Design the closed end of a 40 mm air cylinder for 10 bar. All depths run inward from the outer face. The barrel begins at 14.5 mm and has a 60 mm square outline, R10, with a 2.5 mm port band and T-slots to be continued. A 44 x 1.5 mm O-ring in a groove in the barrel's end face seals against the cap. At the end of the stroke the piston's 35 mm flange meets a rubber buffer at 16 mm and may squeeze it by 0.8 mm. The buffer is 2.5 mm thick, with a 33.8 x 0.8 mm rim and a 32.6 mm body. An M8 nut, 15 mm over its corners, stands behind the piston, and the rod's end then reaches to 5.9 mm. From outside, a 6 mm locating pin enters 3 mm on the axis. Four M10 x 1 screws with heads 14 x 7.2 mm seat at 8 mm on a 42 mm square. Air comes in through a G1/8 port on the band, at 8 mm. The stops load the cap with 3.5 kN. Yearly need: 5,000.

The nut and the locating pin compete for the cap's thickness. I give the nut a pocket 18 mm across that ends 5.5 mm from the outer face. That keeps 0.4 mm clear of the rod's end with the buffer fully squeezed. The pin's hole is 6 mm, H9, and 4 mm deep, so a 1.5 mm floor remains over a 6 mm circle, where 10 bar presses with only 28 N.

The pocket also carries the air. The port's 4 mm passage runs straight into it, so no second drilling is needed.

The blank is a solid 6061-T6 extrusion with outline and slots in it. Turning adds a 39.95 mm spigot, the recess for the flange and a 34 mm undercut that holds the buffer's rim. Milling adds the port and the screw seats. The thin corners outside the screw heads are cut back to a 72 mm circle. The cap is then anodised.

The part in CadQuery (millimetres):

```python
"""Rear cap."""

import math
import cadquery as cq

BORE = 40  # H8, honed to Ra 0.4
CAP_T = 14.5
EDGE = 0.3  # edge break and small lead-in
DRILL_POINT = 140
WIDTH = 60
CORNER_R = 10
BAND_W = 29
BAND_FOOT = 31.4
BAND_H = 2.5
BAND_R = 0.8  # blends at the band's top and foot
TOP = WIDTH / 2 + BAND_H
SLOT_W = 7.2
SLOT_DEPTH = 4.5
SLOT_MOUTH = 5.6
SLOT_LIP = 1
SLOT_PITCH = 14
DIE_R = 0.3
SCREW_PITCH = 42
CLEAR_D = 10.5
COUNTERBORE_D = 14.8
COUNTERBORE_DEPTH = 8
COUNTERBORE_CHAMFER = 0.8
RELIEF_D = 72  # the corners are turned back to this, which opens the counterbores
RELIEF_DEPTH = 7
OPENING_W = 10  # between the two blunt tips beside each screw head
PORT_D = 9.728
PORT_AT = 8
PORT_MOUTH = 10.4
PORT_THREAD_L = 8
PORT_DRILL, PORT_DRILL_L = 8.8, 10
PASSAGE_D = 4
SPIGOT_D = BORE - 0.05
SPIGOT_L = 2
CAP_L = CAP_T + SPIGOT_L
RECESS_D, RECESS_AT = 35.6, 15.2  # takes the piston's end flange, and lets the buffer give 0.8
SEAT_D, SEAT_AT = 33, 13.5  # buffer seat
SEAT_LEAD = 0.5  # opens wider than the buffer's rim
UNDERCUT_D, UNDERCUT_W = 34, 1
POCKET_D, POCKET_AT = 18, 5.5  # takes the piston nut
REAR_PASSAGE_TO = POCKET_D / 2 - 1
CENTRING_D, CENTRING_DEPTH = 6, 4  # H9


def rise(length, angle):
    """How far a slope of that length and angle stands off the axis."""
    return length * math.tan(math.radians(angle))


def turned(plane, *corners):
    """A round piece about the plane's y axis, from its section's corners as (diameter, y)."""
    return (
        cq.Workplane(plane)
        .polyline([(d / 2, y) for d, y in corners])
        .close()
        .revolve(360, (0, 0, 0), (0, 1, 0))
    )


def drilling(d, depth, point=DRILL_POINT):
    """Corners of a drilled hole with its point, from the mouth inward."""
    return [(d, depth), (0, depth + rise(d / 2, 90 - point / 2))]


def outline():
    """The rounded square with its port band."""
    half = WIDTH / 2
    return (
        cq.Workplane("XY")
        .polyline([
            (-half, -half), (half, -half), (half, half),
            (BAND_FOOT / 2, half), (BAND_W / 2, TOP), (-BAND_W / 2, TOP), (-BAND_FOOT / 2, half),
            (-half, half),
        ])
        .close()
        .extrude(CAP_T)
        .edges("|Z").edges("not (<X or >X)").fillet(BAND_R)
        .edges("|Z and (<X or >X)").fillet(CORNER_R)
    )


def sensor_slots():
    """Two T-slots each in the left, lower and right side."""
    slot = (
        cq.Workplane("XY", origin=(WIDTH / 2, 0, 0))
        .polyline([
            (SLOT_LIP, -SLOT_MOUTH / 2), (SLOT_LIP, SLOT_MOUTH / 2),
            (-SLOT_LIP, SLOT_MOUTH / 2), (-SLOT_LIP, SLOT_W / 2),
            (-SLOT_DEPTH, SLOT_W / 2), (-SLOT_DEPTH, -SLOT_W / 2),
            (-SLOT_LIP, -SLOT_W / 2), (-SLOT_LIP, -SLOT_MOUTH / 2),
        ])
        .close()
        .extrude(CAP_T)
        .edges("|Z").edges("not >X").fillet(DIE_R)
    )
    pair = slot.translate((0, SLOT_PITCH / 2, 0)).union(slot.translate((0, -SLOT_PITCH / 2, 0)))
    return (
        pair
        .union(pair.rotate((0, 0, 0), (0, 0, 1), -90))
        .union(pair.rotate((0, 0, 0), (0, 0, 1), 180))
    )


def cap_body(passage_to):
    """The cap without its nut pocket and pin hole. The air passage ends at passage_to from the axis."""
    cap = outline().faces("<Z").edges().chamfer(EDGE).cut(sensor_slots())

    # Spigot that centres the cap in the bore
    spigot = (
        cq.Workplane("XY", origin=(0, 0, CAP_T))
        .circle(SPIGOT_D / 2)
        .extrude(SPIGOT_L)
        .faces(">Z").edges().chamfer(EDGE)
    )
    cap = cap.union(spigot)

    # Recess for the piston, and the buffer's undercut seat
    cap = cap.cut(turned(
        "XZ",
        (0, SEAT_AT), (UNDERCUT_D, SEAT_AT), (UNDERCUT_D, SEAT_AT + UNDERCUT_W), (SEAT_D, SEAT_AT + UNDERCUT_W),
        (SEAT_D, RECESS_AT - SEAT_LEAD), (SEAT_D + 2 * SEAT_LEAD, RECESS_AT),
        (RECESS_D, RECESS_AT), (RECESS_D, CAP_L), (0, CAP_L),
    ))

    # Screw seats, opened at the corners
    cap = (
        cap.faces("<Z").workplane(origin=(0, 0, 0))
        .rarray(SCREW_PITCH, SCREW_PITCH, 2, 2)
        .hole(CLEAR_D)
        .rarray(SCREW_PITCH, SCREW_PITCH, 2, 2)
        .cskHole(COUNTERBORE_D, COUNTERBORE_D + 2 * COUNTERBORE_CHAMFER, 90, COUNTERBORE_DEPTH)
    )
    relief = cq.Workplane("XY").circle(WIDTH).circle(RELIEF_D / 2).extrude(RELIEF_DEPTH)
    openings = (
        cq.Workplane("XY")
        .polarArray(RELIEF_D / 2, 45, 360, 4)
        .rect(OPENING_W / 2, OPENING_W)
        .extrude(RELIEF_DEPTH)
    )
    cap = cap.cut(relief).cut(openings)

    # Port and air passage
    port_plane = cq.Plane(origin=(0, TOP, PORT_AT), xDir=(1, 0, 0), normal=(0, 0, -1))
    cone = rise((PORT_DRILL - PASSAGE_D) / 2, 90 - DRILL_POINT / 2)
    return cap.cut(turned(
        port_plane,
        (0, 0), (PORT_MOUTH, 0), (PORT_D, (PORT_MOUTH - PORT_D) / 2), (PORT_D, PORT_THREAD_L),
        (PORT_DRILL, PORT_THREAD_L), (PORT_DRILL, PORT_DRILL_L), (PASSAGE_D, PORT_DRILL_L + cone),
        *drilling(PASSAGE_D, TOP - passage_to),
    ))


pocket = turned(
    "XZ",
    (0, POCKET_AT), (POCKET_D, POCKET_AT), (POCKET_D, SEAT_AT - EDGE), (POCKET_D + 2 * EDGE, SEAT_AT), (0, SEAT_AT),
)

result = (
    cap_body(REAR_PASSAGE_TO)
    .cut(pocket)
    .faces("<Z").workplane(origin=(0, 0, 0))
    .cskHole(CENTRING_D, CENTRING_D + 2 * EDGE, 90, CENTRING_DEPTH)
)
```
